Right-hand bearing cap of a serving robot's arm shaft, which also locks the arms at two heights. Origin on the shaft's axis; sideways distances are from the robot's middle.
- Shaft: 22 mm, free to turn. It lies in a block whose rear face is 0.5 mm ahead of the axis, with M6 threads 37 mm out, 37 mm above and below the axis, 15 mm deep, for M6 × 25 screws.
- A lever on the shaft ends 24 mm out and carries a sprung pin parallel to the shaft, at 38 mm radius. The pin's 15.95 mm body moves 8 mm outward to lock. Its 8 mm stem always reaches on to a button further out.
- Lock positions: 22.5° above and below straight rearward. The pin must travel freely between them.
- The pin carries 24 N·m about the shaft, which always presses it upward.
- The right arm begins 52 mm out; a cover leaves 57 mm round the axis.
- Sixty a year.

Bearing and lock are one part, so the seats stay true to the shaft. It is profiled from aluminium 6061 bar, with the shaft's bed, slot and seats cut in a single set-up.

The cap is 25 mm wide and sits between lever and arm, 0.5 mm from the lever. Its bed is 22.1 mm across and open to the front, and its face rests on the block, so tightening the screws doesn't pinch the shaft.

Two seats, 16.1 mm across and 7 mm deep, take the pin's body. The force is 24 / 0.038 = 632 N. In the lower seat it presses towards the slot, where 7 mm of the seat's width is left: 632 / (7 × 6) = 15 MPa. Chamfered mouths help the pin in. A 9 mm curved slot joins the seats and lets the stem pass throughout the swing.

The body is 52 mm deep with 16 mm corner radii, to stay inside the cover. Ears 12 mm thick take the screws and leave them 13 mm of thread.

The part in CadQuery (millimetres):

```python
"""Index cap. The shaft's right bearing. The index pin's stem runs in its slot, and its body enters a seat at either end.

The origin is on the shaft's axis at the middle of the cap's width, 37 mm to the right of the robot's middle; x points to the lever, y to the rear, z up."""

import math

import cadquery as cq

LEAD_IN = 0.5
LIFT = (0, 45)  # the tray has two heights: arms 30 below level, and 15 above
SHAFT_D = 22
CLAMP_GAP = 1
CLAMP_W = 25
INDEX_R = 38
INDEX_D = 16
INDEX_SEAT = (16.1, 7)
INDEX_SLOT = 9
INDEX_CAP, INDEX_CAP_EARS, INDEX_CAP_SCREW_Z, INDEX_CAP_BORE = (52, 54), (12, 86), 37, 22.1
CLEAR = {3: 3.4, 4: 4.5, 5: 5.5, 6: 6.6, 8: 9}

FRONT = -CLAMP_GAP / 2
EARS_REAR = FRONT + INDEX_CAP_EARS[0]
HALF_LIFT = sum(LIFT) / 2


def polar(r, angle):
    """A point (y, z) around the shaft."""
    return r * math.cos(math.radians(angle)), r * math.sin(math.radians(angle))


def led_in(d, depth):
    """A hole with a chamfered mouth, into the cap's left face."""
    mouth = CLAMP_W / 2
    return (
        cq.Workplane("XY")
        .polyline([
            (mouth, 0),
            (mouth, d / 2 + LEAD_IN),
            (mouth - LEAD_IN, d / 2),
            (mouth - depth, d / 2),
            (mouth - depth, 0),
        ])
        .close()
        .revolve(360, (0, 0, 0), (1, 0, 0))
    )


def index_cap_body():
    front = cq.Workplane("XY", origin=(0, FRONT, 0))
    ears = front.box(CLAMP_W, *INDEX_CAP_EARS, centered=(True, False, True))
    inner_corners = [
        cq.selectors.NearestToPointSelector((0, EARS_REAR, side * INDEX_CAP[1] / 2)) for side in (1, -1)
    ]
    bore = (
        cq.Workplane("YZ")
        .center(-SHAFT_D / 2, 0)
        .slot2D(SHAFT_D + INDEX_CAP_BORE, INDEX_CAP_BORE)
        .extrude(CLAMP_W, both=True)
    )
    return (
        front.box(CLAMP_W, *INDEX_CAP, centered=(True, False, True))
        .union(ears)
        .edges("|X and >Y")
        .fillet(INDEX_D)
        .edges(inner_corners[0] + inner_corners[1])
        .fillet(4.2)
        .cut(bore)
    )


def index_slot():
    inner, outer = INDEX_R - INDEX_SLOT / 2, INDEX_R + INDEX_SLOT / 2
    return (
        cq.Workplane("YZ")
        .moveTo(*polar(inner, -HALF_LIFT))
        .threePointArc((inner, 0), polar(inner, HALF_LIFT))
        .tangentArcPoint(polar(outer, HALF_LIFT), relative=False)
        .threePointArc((outer, 0), polar(outer, -HALF_LIFT))
        .tangentArcPoint(polar(inner, -HALF_LIFT), relative=False)
        .close()
        .extrude(CLAMP_W, both=True)
    )


cap = index_cap_body().cut(index_slot())
for lift in LIFT:
    cap = cap.cut(led_in(*INDEX_SEAT).translate((0, *polar(INDEX_R, HALF_LIFT - lift))))

result = (
    cap.copyWorkplane(cq.Workplane("ZX", origin=(0, EARS_REAR, 0)))
    .pushPoints([(INDEX_CAP_SCREW_Z, 0), (-INDEX_CAP_SCREW_Z, 0)])
    .hole(CLEAR[6])
)
```
